This wheel gives the slowest step in the first change group of a milling machine's spindle gearbox. A 24-tooth pinion, module 3, 20° pressure angle and 24 mm wide, slides along its own shaft into mesh from one side at standstill; the shafts are 126 mm apart and the reduction is 2.5 to 1. The wheel sits on a shaft with six straight splines, 28 x 34 mm and 7 mm wide, and a cast wall stands 4 mm beyond the engaged pinion. It carries 222 N m at 322 rpm, in splashed oil. Yearly need: 300.

The ratio and centre distance call for 60 teeth of module 3, a pitch diameter of 180 mm. At 222 N m the tooth force is 222 / 0.09 = 2.5 kN. Over a 24 mm face that is only about 80 MPa at the root, so I match the pinion's width and go no wider.

The teeth still have to survive sliding engagement, which is why I choose 20MnCr5, case-hardened. The blank is turned, its splined bore broached, and the teeth hobbed.

The tooth ends are chamfered so that the pinion finds the gaps. I chamfer both sides, although the pinion comes from only one: the wheel is then symmetrical and can't be fitted the wrong way round. It stays a plain disc without a hub, which keeps it clear of the wall.

The model, in CadQuery:

```python
"""Speed wheel 60."""

from math import acos, asin, cos, degrees, pi, radians, sin, tan
import cadquery as cq


def polar(r, angle):
    return cq.Vector(r * cos(radians(angle)), r * sin(radians(angle)), 0)


def spline_section(size):
    """The bore of a hub with straight-sided splines: size is (count, minor, major, width)."""
    count, minor, major, width = size
    pitch = 360 / count
    inner, outer = degrees(asin(width / minor)), degrees(asin(width / major))
    edges = []
    for k in range(count):
        mid = k * pitch
        a, b = polar(minor / 2, mid - inner), polar(major / 2, mid - outer)
        c, d = polar(major / 2, mid + outer), polar(minor / 2, mid + inner)
        edges += [
            cq.Edge.makeLine(a, b),
            cq.Edge.makeThreePointArc(b, polar(major / 2, mid), c),
            cq.Edge.makeLine(c, d),
            cq.Edge.makeThreePointArc(d, polar(minor / 2, mid + pitch / 2), polar(minor / 2, mid + pitch - inner)),
        ]
    return cq.Wire.assembleEdges(edges)


def half_tooth(module, teeth, r):
    """Half the angle that an involute tooth of 20 degrees takes at radius r, in degrees."""
    base = module * teeth / 2 * cos(radians(20))
    involute = lambda a: tan(a) - a
    return degrees((pi / 2 - BACKLASH) / teeth + involute(radians(20)) - involute(acos(min(1, base / r))))


def tooth_edges(module, teeth, mid):
    """One involute tooth with the hob's root fillets, and the floor of the gap after it."""
    pitch, gap = module * teeth / 2, 180 / teeth
    root, tip = pitch - 1.25 * module, pitch + module
    land = gap - degrees(0.1 * module / root)
    rise, fall = (
        [polar(r, mid + side * half_tooth(module, teeth, r)) for r in (root + (0.38 + 3 / teeth) * module, pitch, tip)]
        for side in (-1, 1)
    )
    return [
        cq.Edge.makeTangentArc(polar(root, mid - land), polar(1, mid - land + 90), rise[0]),
        cq.Edge.makeThreePointArc(*rise),
        cq.Edge.makeThreePointArc(rise[2], polar(tip, mid), fall[2]),
        cq.Edge.makeThreePointArc(*fall[::-1]),
        cq.Edge.makeTangentArc(polar(root, mid + land), polar(1, mid + land - 90), fall[0]),
        cq.Edge.makeThreePointArc(*(polar(root, mid + angle) for angle in (land, gap, 2 * gap - land))),
    ]


def gear_section(module, teeth, phase=0):
    """One of the teeth points to the angle phase."""
    return cq.Wire.assembleEdges(
        [edge for k in range(teeth) for edge in tooth_edges(module, teeth, phase + 360 * k / teeth)]
    )


def meshed(teeth, mate_teeth, toward=0, mate_phase=0):
    """The phase at which a wheel meshes with its mate; toward: the angle at which it lies, seen from the mate."""
    return (toward + 180 + (180 + (toward - mate_phase) * mate_teeth) / teeth) % (360 / teeth)


BACKLASH = 0.05  # off each tooth, in modules
SPLINE_34 = (6, 28, 34, 7)
FIRST_PAIRS = [(29, 55), (34, 50), (24, 60)]  # module 3; the drivers slide
GEAR_WIDTH = 24
module = 3
mate_teeth, teeth = FIRST_PAIRS[2]
width = GEAR_WIDTH
bore = SPLINE_34
phase = meshed(teeth, mate_teeth)

# Teeth that slide into mesh are chamfered at both ends
over, under, lead = module * (teeth + 2.5), module * (teeth - 0.5), 0.6 * module
blank = (
    cq.Workplane("XZ")
    .polyline([
        (0, -lead),
        (under - over / 2, -lead),
        (over / 2, lead),
        (over / 2, width - lead),
        (under - over / 2, width + lead),
        (0, width + lead),
    ])
    .close()
    .revolve(360, (0, 0, 0), (0, 1, 0))
)

gear = (
    cq.Workplane("XY")
    .newObject([gear_section(module, teeth, phase), spline_section(bore)])
    .toPending()
    .extrude(width)
    .intersect(blank)
)

result = gear
```
